Engraving cutters often go right through the work, and something harmless has to lie underneath. This part is the facing on the centre piece of the table, an aluminium surface 372 long and 90 wide with an 8 mm clamp slot along each side. The slots must stay open from above.

After it is fixed, the machine skims the facing flat with a 7 mm cutter, so no uncut rim may remain. The cutter's centre travels 320 mm along the piece, evenly about its middle, and right across it. Coolant mist wets the surface every day, work of up to 10 kg is clamped on it, and owners will replace it when it is cut up. 100 a year, plus spares.

The skim sets the length. A 7 mm cutter over 320 mm of travel reaches 327, so the strip is 325 long and gets skimmed whole. Its width is the full 90 of the surface below, flush with both slots, so clamp bolts still drop in.

Wood board would be cheaper but swells in the mist and would lose its flatness. PVC stays put, cuts cleanly and spares the cutter's point. At 4 mm finished thickness it gives some depth to cut into and to skim again. It has no screws, which a cutter could hit; it is bonded to the metal with thin, waterproof double-sided tape over its whole underside. An owner warms a worn strip with hot air, lifts it off with a plastic scraper and cleans the metal for the next; a permanent glue would not allow that.

A router cuts it from 5 mm sheet on a vacuum table, with no tooling, and spares are easy to make. The skim takes off the 1 mm above the finished thickness. The corners have a 1 mm radius.

The model, in build123d:

```python
"""Middle table strip, drawn at its thickness after the skim; its top is z = 0."""

from build123d import *

PITCH = {3: 0.5, 4: 0.7, 5: 0.8, 6: 1, 8: 1.25}
CLEARANCE = {3: 3.4, 4: 4.5, 5: 5.5, 6: 6.6, 8: 9}
COUNTERSINK = 2.24  # times the screw's diameter, ISO 10642
PROFILE_W = 90
SEAT_DEPTH = 1
TOP_L = 325
TOP_T = 4


def drill(table):
    """Cuts a table of holes into the part that is being built."""
    for row in table.values():
        with Locations(*row.mouths()):
            if row.kind == "counterbored":
                CounterBoreHole(CLEARANCE[row.size] / 2, row.counterbore()[0] / 2, row.counterbore()[1], row.depth)
            elif row.kind == "countersunk":
                CounterSinkHole(CLEARANCE[row.size] / 2, COUNTERSINK * row.size / 2, row.depth, 90)
            else:
                Hole((CLEARANCE[row.size] if row.kind == "clear" else row.size) / 2, row.depth)
            if row.kind == "tapped":
                Hole((row.size - PITCH[row.size]) / 2, row.drilled_depth())


def pair(half, about=0):
    return (about - half, about + half)


def box_corners(u0, u1, v0, v1, radius):
    return [(u0, v0, radius), (u1, v0, radius), (u1, v1, radius), (u0, v1, radius)]


def outline(corners):
    """A sketch from corners (u, v, radius), given anticlockwise."""
    with BuildSketch() as sketch:
        Polygon(*[corner[:2] for corner in corners], align=None)
        for u, v, radius in corners:
            if radius:
                fillet(sketch.vertices().sort_by_distance((u, v, 0))[0], radius)
    return sketch.sketch


EDGE = PROFILE_W / 2
MIDDLE_STRIP = box_corners(*pair(TOP_L / 2), *pair(EDGE), 1)
corners = MIDDLE_STRIP
thickness = TOP_T
table = {}
windows = ()
beds = ()

with BuildPart() as part:
    extrude(outline(corners), -thickness)
    for window in windows:
        extrude(outline(window), -thickness, mode=Mode.SUBTRACT)
    for bed in beds:
        extrude(Plane.XY.offset(-thickness) * outline(bed), SEAT_DEPTH, mode=Mode.SUBTRACT)
    drill(table)

result = part.part
```
